A coach runs a ball launcher from this face, often without looking at it closely. It closes a sheet-metal box of 214 x 166 mm outside and is screwed to four M5 posts, 99 mm to each side of the middle and 73 mm above and below, whose tops stand 1.5 mm above the box's walls. It must carry five 16 mm push buttons, a 16 mm main switch, a 22 mm stop button with a 30 mm head, two 12 mm lamps, and a display with a 66 x 18 mm view and mounting points 75 x 31 mm apart. The stop button gets hit hard. It is used in dry halls, and 100 are made a year.

I make the face a shallow lid. Its 14 mm rim stiffens the sheet and laps about 10 mm over the box's walls, which hides the gap there. With 0.5 mm of play all round it measures 219 x 171 mm outside. The material is 2 mm 5052-H32 aluminium, light to hold while it is being plugged in, and it folds at a radius equal to its thickness.

The display sits at the top. Two buttons stand on each side, 30 mm apart, so a thumb finds them by place, and the fifth is below the lamps. The stop button is low on the right, about 50 mm from a corner post, where a blow bends the sheet less than in the middle. The main switch is low on the left, so the two aren't confused.

The display's four 4.2 mm holes take pressed-in standoffs. The blank is laser-cut, folded, drilled at the corners, tumbled and coated.

The part in build123d (millimetres):

```python
"""Console panel. Face down on z = 0, its rim toward +z."""

import math
from build123d import *

PITCH = {2.5: 0.45, 3: 0.5, 4: 0.7, 5: 0.8, 6: 1, 8: 1.25, 10: 1.5, 12: 1.75, 16: 2}  # ISO metric coarse
CLEAR = {2.5: 2.9, 3: 3.4, 4: 4.5, 5: 5.5, 6: 6.6, 8: 9, 12: 13}  # clearance holes
CONSOLE = (214, 166, 113)
PANEL_T = 2
PANEL_RIM = 14
PANEL_PLAY = 0.5
CONSOLE_POSTS = [(i * 99, j * 73) for i in (-1, 1) for j in (-1, 1)]
STANDOFF_D = 4.2
DISPLAY_AT = (0, 48)
DISPLAY_WINDOW = (66, 18)
DISPLAY_HOLES = (75, 31)
KEYS_AT, SWITCH_AT, STOP_AT, LAMPS_AT = [(-72, 52), (-72, 22), (72, 52), (72, 22), (0, -30)], (-65, -35), (65, -35), [(-14, 6), (14, 6)]
KEY_D, LAMP_D, STOP_D = 16, 12, 22
LOW = (Align.CENTER, Align.CENTER, Align.MIN)
UP = (0, 0, 1)


def hole(at, along, d, depth, tap=False, blind=False, sink=0, ream=False, pitch=None):
    """A drilled hole; tapped ones have the thread's diameter, and a blind one is drilled three pitches deeper."""
    return dict(at=at, along=along, d=d, depth=depth, tap=tap, blind=blind, sink=sink, ream=ream, pitch=pitch or PITCH.get(d))


def tap_drill(d, pitch):
    return round(d - pitch + 0.001, 1)


def drill(holes):
    for h in holes:
        with Locations(Plane(h["at"], z_dir=h["along"])):
            Cylinder(h["d"] / 2, h["depth"], align=LOW, mode=Mode.SUBTRACT)
            if h["sink"]:
                Cone(h["sink"] / 2, h["d"] / 2, (h["sink"] - h["d"]) / 2, align=LOW, mode=Mode.SUBTRACT)
            if h["blind"]:
                core, depth = (tap_drill(h["d"], h["pitch"]), h["depth"] + 3 * h["pitch"]) if h["tap"] else (h["d"], h["depth"] + 1)
                Cylinder(core / 2, depth, align=LOW, mode=Mode.SUBTRACT)
                with Locations((0, 0, depth)):
                    Cone(core / 2, 0, 0.3 * core, align=LOW, mode=Mode.SUBTRACT)


def break_edges(sheet, t, size):
    """Breaks the cut edges of a sheet piece on both faces, but for its round holes."""
    across = lambda edge: math.isclose(edge.length, t, abs_tol=0.01)
    if size:
        rims = [face for face in sheet.faces() if any(map(across, face.edges()))]
        chamfer([edge for rim in rims for edge in rim.edges() if not across(edge) and not edge.is_closed], size)


def folded_section(points, t, r, plane):
    """The section of sheet that is bent square at each of the points of its middle line."""
    points = [Vector(p) for p in points]
    runs = [(b - a).normalized() for a, b in zip(points, points[1:])]
    lefts = [Vector(-run.Y, run.X) for run in runs]
    shifts = [lefts[0], *(a + b for a, b in zip(lefts, lefts[1:])), lefts[-1]]
    faces = [[p + shift * (side * t / 2) for p, shift in zip(points, shifts)] for side in (1, -1)]
    with BuildSketch(plane) as section:
        Polygon(*faces[0], *faces[1][::-1], align=None)
        for k, (a, b) in enumerate(zip(runs, runs[1:]), 1):
            inner, outer = faces if a.cross(b).Z > 0 else faces[::-1]
            for corner, radius in ((inner[k], r), (outer[k], r + t)):
                fillet(section.vertices().sort_by_distance(corner)[0], radius)
    return section.sketch


def tray(width, length, sides, end, t, r, edge=0):
    """A sheet tray on z = 0, open upward: its sides and ends rise to those heights."""
    x, y, z = (width - t) / 2, (length - t) / 2, t / 2
    with BuildPart() as part:
        for half, heights, plane, run in ((x, sides, Plane.XZ, length), (y, (end, end), Plane.YZ, width)):
            with BuildPart() as channel:
                extrude(folded_section([(-half, heights[0]), (-half, z), (half, z), (half, heights[1])], t, r, plane), run / 2 - t - r, both=True)
                break_edges(channel, t, edge)
    return part.part


DISPLAY_POSTS = [(DISPLAY_AT[0] + i * DISPLAY_HOLES[0] / 2, DISPLAY_AT[1] + j * DISPLAY_HOLES[1] / 2) for i in (-1, 1) for j in (-1, 1)]
CORNER_HOLES = [hole((*at, 0), UP, CLEAR[5], PANEL_T) for at in CONSOLE_POSTS]

holes = [(at, KEY_D + 0.2) for at in (*KEYS_AT, SWITCH_AT)] + [(at, LAMP_D + 0.2) for at in LAMPS_AT] + [(STOP_AT, STOP_D + 0.3)] + [(at, STANDOFF_D) for at in DISPLAY_POSTS]
with BuildPart() as part:
    add(tray(*(side + 2 * (PANEL_PLAY + PANEL_T) for side in CONSOLE[:2]), [PANEL_RIM] * 2, PANEL_RIM, PANEL_T, PANEL_T))
    drill([hole((-x, y, 0), UP, d, PANEL_T) for (x, y), d in holes] + CORNER_HOLES)
    with BuildSketch():
        with Locations(DISPLAY_AT):
            RectangleRounded(*DISPLAY_WINDOW, 2)
    extrude(amount=PANEL_T, mode=Mode.SUBTRACT)

result = part.part
```
